A walking toy astronaut swings its arms, and this is the left one, from shoulder to fingers. The datum is on the shoulder axis, 1.0 mm outside the body's flat side; x points outward, z up, in mm.

- It is driven by a lever's end: 3.6 diameter (3.57 to 3.64 as moulded, in acetal), from x -0.8 to 5.2, with a 0.3 chamfer and one flat 1.2 above the axis when the arm hangs.
- A child pushes it on by hand, without glue or tools, and it must then stay on in play.
- The lever swings it from 1 to 31 degrees forward. Only the arm's own weight brings it back.
- Nothing may stand out past x 13, and the ground is 48 below the axis.
- It should look like a white space suit with a gloved hand; the elbow need not move.
- It lives on a sunny windowsill, at up to 50 °C.
- 50,000 are needed a year.

The grip on the lever comes first. The socket is 3.7 mm with a matching flat, so the lever slides in easily. Over the last 2 mm three ribs leave 3.53 mm and grip it 0.07 mm tight. I estimate a push of 20 N, to be tested. If the ribs' bore were only held to 3.49 to 3.56 mm, a pair could grip by as little as 0.01 mm, or about 3 N, and would come off in play, or by as much as 0.15 mm, about 43 N, which can be too stiff for a child. So the grooves in the socket's core pin that form the ribs are first cut shallow, then deepened to suit the levers as moulded, until every pair grips by 0.04 to 0.10 mm, about 11 to 29 N. That leaves the lever's end and the ribs' bore 0.03 mm of scatter each. Each part is therefore moulded in a single cavity, and the lever's designer is asked to hold its end to that scatter, wherever it lies within 3.57 to 3.64 mm. Warm ABS slackens, so the pull is to be tested again after a week at 50 °C.

The return swing relies on weight. The forearm is fixed at 12 degrees forward of the upper arm, which moves the centre of mass further ahead of the shoulder. Near plumb, friction can still hold the arm.

White ABS is injection moulded with a sideways pull. The shoulder drum, 12 mm across, and the elbow drum, 10.7 mm, are cored from the inner side to walls of about 1.2 mm, and the palm is hollowed too, so that these shapes don't sink. Two more places could sink on the outside if left solid. The upper arm, 3.0 mm thick, has a pocket from the inner side, 2.2 mm wide and 1.8 mm deep between the drums, which leaves 1.2 mm behind its outer face. The shoulder's crown would be 2.6 mm thick if the socket ended 1.5 mm past the lever, so the socket runs on 2.7 mm past it, to x 7.9, and leaves 1.4 mm. Its ribs run on to that floor but begin at x 2.9; if they began 1.2 mm deeper too, they would grip only 0.8 mm of the lever. The drums' domes end at x 9.3. An upper arm 4.6 mm wide with a thin flange joins them, 14.8 mm between axes. Thumb, finger tips and grooves are shaped to leave the tool along the same pull.

The model, in build123d:

```python
"""Left arm."""

import functools
import math
from build123d import *

WALL = 1.2
RIB = 1.0
FINE_DRAFT = 0.6  # degrees, on the outside of the socket's boss and in the upper arm's pocket
SLIP = 0.1  # play on the socket's diameter, between its ribs
CRUSH = 0.07  # the ribs grip the lever's end by this much on the diameter; the core pin is trimmed to the levers, to hold it within 0.03
GAP = 0.2  # the lever's end is this much thinner than its journal; also a margin for picking edges
LEAD_IN, FUNNEL = 0.3, 0.6
SHOULDER_D, SHOULDER_END_D, SHOULDER_STEP = 12.0, 11.0, 1.3
ELBOW_D, ELBOW_END_D = 10.7, 9.7
DRUM_LONG, DRUM_RIM, DOME_HIGH = 6.3, 0.55, 3.0
UPPER_ARM, UPPER_ARM_WIDE, UPPER_ARM_THICK = 14.8, 4.6, 3.0
FLANGE_WIDE, FLANGE_LONG, FLANGE_THICK = 6.0, 9.3, 1.0  # along the upper arm's inner edge
ELBOW_BEND, DRUM_ROUND, WRIST_ROUND = 12, 0.35, 0.7
HAND_THICK, KNUCKLE, FINGER_CURL = 3.6, 9.6, 6.4
FINGER_TIP, FINGER_GROOVE, GROOVE_SWEEP, HAND_ROUND = 0.45, 0.42, 55, 0.9
HAND_SECTIONS = [(0, 1), (3.1, 0.96), (3.8, 0.87)]  # height, and size about the knuckles
THUMB_SIDE = [(3.0, -2.9), (5.2, -3.1), (8.2, -5.2), (9.2, -5.0), (10.2, -3.9)]  # along and across, from the elbow
FINGER_GAPS = [(12.6, -4.1), (13.7, -2.3), (14.1, -0.4), (13.8, 1.5), (12.7, 3.3)]
HAND_EDGE = [(9.2, 4.6), (5.5, 3.6), (3.0, 3.4)]
PALM = [(6.2, -1.9), (8.6, -3.6), (10.0, -2.7), (12.0, -2.8), (12.9, -0.4), (12.1, 2.3), (9.2, 3.4), (6.2, 2.6)]
SOCKET_D, SOCKET_PROUD, SOCKET_DEEP = 6.2, 0.8, 6.0
SOCKET_ROOM = 2.7  # the socket runs on this far past the lever's end, so that the crown behind it doesn't sink
LEVER_D = 3.8
LEVER_FLAT = 0.6
KEY_D, KEY_RIB, KEY_GRIP = LEVER_D - GAP, 0.6, 2.0  # its end slips into the arm, where three ribs grip this much of it: a push of 20 N


def at_x(x):
    """Sketch plane with (y, z) as seen from the left; it extrudes toward +x."""
    return Plane.YZ.offset(x)


def both(x, z):
    return [(-x, z), (x, z)]


def post(plane, places, d, length, taper=FINE_DRAFT, mode=Mode.ADD):
    """Round bosses, pins or cored holes of diameter d on the plane."""
    with BuildSketch(plane) as sketch:
        with Locations(*places):
            Circle(d / 2)
    extrude(sketch.sketch, length, taper=taper, mode=mode)


def block(plane, across, up, length, taper=FINE_DRAFT, mode=Mode.ADD, pair=False):
    """A rib or slot that spans the two ranges on the plane; pair adds its twin on the other side."""
    middle = (sum(across) / 2, sum(up) / 2)
    with BuildSketch(plane) as sketch:
        with Locations(*(both(*middle) if pair else [middle])):
            Rectangle(abs(across[1] - across[0]), abs(up[1] - up[0]))
    extrude(sketch.sketch, length, taper=taper, mode=mode)


def prism(plane, corners, length, taper=0, mode=Mode.ADD, radius=0):
    """An outline on the plane, extruded."""
    with BuildSketch(plane) as sketch:
        Polygon(*corners, align=None)
        if radius:
            fillet(sketch.vertices(), radius)
    extrude(sketch.sketch, length, dir=plane.z_dir, taper=taper, mode=mode)


def drum(z, d, end_d, inset=0.0, step_long=0.0):
    """A shoulder or elbow drum with its dome, or with an inset the hollow in it."""
    root, end, long = d / 2 - inset, end_d / 2 - inset, DRUM_LONG - inset / 2
    crown = DRUM_LONG + DOME_HIGH - inset
    with BuildPart() as body:
        with BuildSketch(Plane.XY.offset(z)) as profile:
            with BuildLine():
                flank = [(0, root), (step_long, root - 0.03), (step_long, root - 0.15)] if step_long else [(0, root)]
                rim = [(long, end)] if inset else [(long, end), (long, end - DRUM_RIM)]
                Polyline((crown, 0), (0, 0), *flank, *rim)
                TangentArc((crown, 0), rim[-1], tangent=(0, 1))
            make_face()
            if not inset:
                fillet(profile.vertices().sort_by_distance((long, end, 0))[0], DRUM_ROUND)
        revolve(axis=Axis((0, 0, z), (1, 0, 0)))
    return body.part


def curled(hand, inset):
    """Trims to the back of the hand, which curls in from the knuckles to the finger tips."""
    radius, top = FINGER_CURL - inset, HAND_THICK - inset
    with BuildSketch(Plane(hand.origin, hand.x_dir, -hand.y_dir)) as side:
        with Locations((KNUCKLE, top - radius)):
            Circle(radius)
        Polygon((0, -1), (KNUCKLE, -1), (KNUCKLE, top), (0, top), align=None)
    extrude(side.sketch, ELBOW_D, both=True, mode=Mode.INTERSECT)


def key_outline(d):
    """The lever's end: round with one flat."""
    Circle(d / 2)
    with Locations((0, d / 2 - LEVER_FLAT)):
        Rectangle(2 * d, d, align=(Align.CENTER, Align.MIN), mode=Mode.SUBTRACT)


@functools.cache
def make_left_arm():
    bend = math.radians(ELBOW_BEND)
    wrist = Plane((0, 0, -UPPER_ARM), (0, -math.sin(bend), -math.cos(bend)), (1, 0, 0))
    with BuildPart() as palm:
        prism(wrist, PALM, HAND_THICK, 8, radius=0.8)
        curled(wrist, RIB)
    with BuildPart() as hand:
        for high, size in HAND_SECTIONS:
            def drawn(points):
                return [(KNUCKLE + (along - KNUCKLE) * size, across * size) for along, across in points]
            tips = drawn(FINGER_GAPS)
            with BuildSketch(wrist.offset(high)) as outline:
                with BuildLine():
                    Polyline(tips[-1], *drawn(HAND_EDGE + THUMB_SIDE), tips[0])
                    for a, b in zip(tips, tips[1:]):
                        SagittaArc(a, b, -FINGER_TIP * size)
                make_face()
                fillet(outline.vertices().filter_by_position(Axis.X, 5, 11), HAND_ROUND * size)
        loft(ruled=True)
        curled(wrist, 0)
        with BuildSketch(Plane(wrist.from_local_coords((KNUCKLE, 0, HAND_THICK + 0.1)), wrist.y_dir, wrist.x_dir)):
            with Locations(*[(across, 0) for _, across in FINGER_GAPS[1:-1]]):
                Circle(FINGER_GROOVE)
        revolve(axis=Axis(wrist.from_local_coords((KNUCKLE, 0, HAND_THICK - FINGER_CURL)), wrist.y_dir), revolution_arc=GROOVE_SWEEP, mode=Mode.SUBTRACT)
        add(palm.part, mode=Mode.SUBTRACT)
    with BuildPart() as arm:
        add([drum(0, SHOULDER_D, SHOULDER_END_D, step_long=SHOULDER_STEP), drum(-UPPER_ARM, ELBOW_D, ELBOW_END_D), hand.part])
        fillet([edge for edge in arm.edges(Select.NEW) if edge.center().X > GAP], WRIST_ROUND)
        block(at_x(0), (-UPPER_ARM_WIDE / 2, UPPER_ARM_WIDE / 2), (-UPPER_ARM, 0), UPPER_ARM_THICK, 3)
        block(at_x(0), (-FLANGE_WIDE / 2, FLANGE_WIDE / 2), (-FLANGE_LONG, 0), FLANGE_THICK, 3)
        add([drum(0, SHOULDER_D, SHOULDER_END_D, WALL), drum(-UPPER_ARM, ELBOW_D, ELBOW_END_D, WALL)], mode=Mode.SUBTRACT)
        half = UPPER_ARM_WIDE / 2 - WALL  # of the pocket between the drums, which keeps the upper arm from sinking
        block(at_x(0), (-half, half), (ELBOW_D / 2 - UPPER_ARM, -SHOULDER_D / 2), UPPER_ARM_THICK - WALL, mode=Mode.SUBTRACT)
        post(at_x(-SOCKET_PROUD), [(0, 0)], SOCKET_D, SOCKET_PROUD + DRUM_LONG + DOME_HIGH - WALL, -FINE_DRAFT)
        with BuildSketch(at_x(-SOCKET_PROUD)):
            key_outline(KEY_D + SLIP)
        extrude(amount=SOCKET_DEEP + SOCKET_ROOM, mode=Mode.SUBTRACT)
        with BuildSketch(at_x(-SOCKET_PROUD)):
            key_outline(KEY_D + SLIP + FUNNEL)
        extrude(amount=FUNNEL, taper=30, mode=Mode.SUBTRACT)
        with BuildSketch(at_x(SOCKET_DEEP - SOCKET_PROUD - LEAD_IN - KEY_GRIP)):
            with PolarLocations(KEY_D / 2, 3, 30):
                Rectangle(RIB, KEY_RIB)
            Circle((KEY_D - CRUSH) / 2, mode=Mode.SUBTRACT)
        extrude(amount=KEY_GRIP + LEAD_IN + SOCKET_ROOM)
    return arm.part


result = make_left_arm()
```
